Motor vibration blurs a drone's picture, so the camera must hang in something soft inside a 3 mm metal side plate. From the plate's lower rear corner, its window runs from 3.3 to 21.3 mm up and as far as 16.6 mm forward. It is open to the rear above a heel 8.7 mm high. A tooth hangs from the roof, 3.8 to 5.4 mm forward, down to 16.6 mm. The outer face has recesses 1.2 mm deep along the window's sloping upper front edge, over the tooth and below its floor. The camera's side stands 1.4 mm inboard of the plate. It has one M2 screw, 8.5 mm forward and 15.2 mm up, or two screws 6.5 mm apart, and must tilt from 25 to 50 degrees. A push on the lens brings 10 N to this side. Make 500 a year.

No screw may touch metal, so one silicone moulding fills the window and lines the plate's inner face. The flange is 0.7 mm thick at its rim and 1.4 mm where the camera bears. Screw heads sit on rubber 0.8 mm below the plate's outer face.

The tooth stands in a pocket of the rubber. Even if it took the whole 10 N, the pressure would be 10 / (1.8 × 4.7) = 1.2 MPa. Two lips, 1.2 mm thick, spring into the outer recesses, so the piece goes in by thumb from the inside and needs no glue.

A 2 mm hole at the single screw's place lets the camera turn, and the squeezed rubber holds its angle. For two screws, an upper hole serves as pivot, with a curved slot 6.5 mm away that covers 20 to 55 degrees. Two short slots give other screw positions.

With two screws, the heads set the places of the holes. A usual 3.8 mm head reaches 1.9 mm and the upper hole lies 2.13 mm from the window's edge, which leaves the head 0.2 mm clear. With the upper hole and the curved slot 0.7 mm further forward, the edge would be only 1.76 mm away: the head would overlap the recessed metal by 0.14 mm and land on it once the rubber is squeezed by 0.4 mm. The raised rib that closes the tooth's pocket is cut back below the curved slot, where a fuller one would catch a head by 0.3 mm at 20 degrees. The lower short slot keeps a head 0.2 mm off the heel; if it ended 0.3 mm further back, the head would run 0.1 mm into the metal. Compression moulding forms flange, pocket and lips together.

CAD program (build123d, mm):

```python
"""Left camera damper. The cheek is the metal side plate; the origin is its lower rear corner on the inner face, x back, y up, z outward. The damper hangs on the tooth, the flange bears on the inner face, two lips catch in the seats outside."""

from math import cos, radians, sin
from build123d import *

CLEAR_D = 2.2
CLEAR_H = 25
CHEEK_X = 12.9
CHEEK_T = 3
CHEEK_STEP_X = -10.5
CHEEK_ARM_X = -3.8
CHEEK_H = 27.5
CHEEK_EDGE = 0.3
WINDOW_TOP, BAY_X, BAY_FLOOR, HEEL_H = 21.3, -4.3, 3.3, 8.7
TOOTH_X, TOOTH_TIP = -5.4, 16.6  # the arm's tooth stands in a pocket of the damper and, with the heel, takes a push on the lens
CHEEK_FRONT = [(CHEEK_STEP_X, CHEEK_H, 0), (-13.7, CHEEK_H, 1.5), (-21.5, 15.3, 2), (-21.5, 7.5, 2), (-15.7, 0, 0)]
CHEEK_HEEL = [(0, 0, 0), (0, 4.5, 2), (-1.5, HEEL_H, 0.8)]
CHEEK_WINDOW = [(BAY_X, HEEL_H, 0.8), (BAY_X, BAY_FLOOR, 1.6), (-8, BAY_FLOOR, 1.6), (-9.8, 7, 2), (-16.6, 14, 1.5), (-16.6, 16.1, 1.5),
                (-8.5, WINDOW_TOP, 2), (TOOTH_X, WINDOW_TOP, 0.8), (TOOTH_X, TOOTH_TIP, 0.6), (CHEEK_ARM_X, TOOTH_TIP, 0.6)]
CHEEK_STEP = [(CHEEK_ARM_X, CLEAR_H, 0), (CHEEK_STEP_X, CLEAR_H, 0)]
STEP_RELIEF_D = 1.8  # round cut in the inner corner of the cheek's upper step, away from the damper
SEAT_DEPTH = 1.2
CAMERA_W = 20  # micro cameras, 19 or 20 square, M2 side screws
DAMPER_FLANGE = [(-3.5, 10.6, 2), (-3.5, 2.5, 2.4), (-8.6, 2.5, 2.4), (-17.4, 13.7, 2.3), (-17.4, 16.5, 2.3),
                 (-7.8, 22.7, 2.8), (0.3, 23.3, 1.5), (1.8, 22, 1.5), (1.6, 18.5, 2)]
FLANGE_T, FLANGE_RIM, DAMPER_SEAT = 0.7, 0.8, 2.2  # the camera screws' heads bear on the seat, below the cheek's outer face
DAMPER_RIB = [(2, 9.1, 0), (2, 17.6, 0), (-2.4, 17.9, 1.5), (-3.4, 19.4, 1), (-3.4, 21, 0.3), (-6.9, 21, 0.6), (-6.4, 15.2, 3),
              (-6.9, 12.7, 1.5), (-10.1, 10.6, 0.6), (-8.6, 9.1, 0.6)]  # flush with the cheek; it closes the tooth's pocket from outside
DAMPER_LIPS = [[(-17.2, 16.7, 0.5), (-15.9, 15.9, 0.5), (-11.4, 18.8, 0.5), (-10.3, 21, 0.5), (-13.3, 21, 1), (-16, 18.8, 1.5)],
               [(-8.6, 1.5, 0.8), (-4.7, 1.5, 0.8), (-4.7, 4.1, 0.5), (-8.6, 4.1, 0.5)]]
# Screw heads of 3.8 stay clear of the window's edge at all these holes
CAMERA_PIVOT, UPPER_HOLE, CAMERA_HOLE_D = (-8.5, 15.2), (-8.6, 18.7), 2
TILT_R, TILT_FROM, TILT_SWEEP = 6.5, 215, 35
SHORT_SLOTS, SHORT_SLOT_L, SHORT_SLOT_ANGLE = [(-6.9, 6.7), (-1.4, 20.2)], 1.1, -30


def polar(origin, radius, angle):
    return origin[0] + radius * cos(radians(angle)), origin[1] + radius * sin(radians(angle))


CHEEK_INSIDE = CHEEK_X - CHEEK_T / 2
DAMPER_PROUD = CHEEK_INSIDE - CAMERA_W / 2
LIP_Z = CHEEK_T - SEAT_DEPTH


def blend(sketch, places):
    """Rounds the corner of the sketch that lies nearest to each place."""
    for (x, y), radius in places:
        sketch = sketch.fillet_2d(radius, [sketch.vertices().sort_by_distance((x, y, 0))[0]])
    return sketch


def outline(corners):
    """A face through (x, y, corner radius)."""
    face = Face(Wire.make_polygon([(x, y) for x, y, _ in corners]))
    face = blend(face, [((x, y), radius) for x, y, radius in corners if radius])
    return face if face.normal_at().Z > 0 else -face


def cheek_sketch():
    profile = outline(CHEEK_FRONT + CHEEK_HEEL + CHEEK_WINDOW + CHEEK_STEP)
    with BuildSketch() as cheek:
        add(profile)
        with Locations(polar(CHEEK_STEP[-1], STEP_RELIEF_D / 2 - 0.1, 45)):
            Circle(STEP_RELIEF_D / 2, mode=Mode.SUBTRACT)
    return cheek.face()


def camera_holes_sketch():
    with BuildSketch() as holes:
        with BuildLine() as tilt:
            CenterArc(UPPER_HOLE, TILT_R, TILT_FROM, TILT_SWEEP)
        SlotArc(tilt.wire(), CLEAR_D)
        with Locations(CAMERA_PIVOT, UPPER_HOLE):
            Circle(CAMERA_HOLE_D / 2)
        with Locations(*SHORT_SLOTS):
            SlotCenterToCenter(SHORT_SLOT_L, CAMERA_HOLE_D, rotation=SHORT_SLOT_ANGLE)
    return holes.sketch


flange, rib, holes = outline(DAMPER_FLANGE), outline(DAMPER_RIB), camera_holes_sketch()
lips = [outline(lip) for lip in DAMPER_LIPS]
plug, cushion = flange - cheek_sketch(), Face(flange.outer_wire().offset_2d(-FLANGE_RIM))
with BuildPart() as damper:
    extrude(flange, FLANGE_T, dir=(0, 0, -1))
    extrude(cushion, DAMPER_PROUD, dir=(0, 0, -1))
    extrude(plug, DAMPER_SEAT, dir=(0, 0, 1))
    extrude(Location((0, 0, -DAMPER_PROUD)) * holes, DAMPER_PROUD + DAMPER_SEAT, dir=(0, 0, 1), mode=Mode.SUBTRACT)
    chamfer([e for w in damper.faces().sort_by(Axis.Z)[0].inner_wires() for e in w.edges()], CHEEK_EDGE)
    for catch in (rib & flange, *lips):
        extrude(Location((0, 0, LIP_Z)) * catch, SEAT_DEPTH, dir=(0, 0, 1))

result = damper.part
```
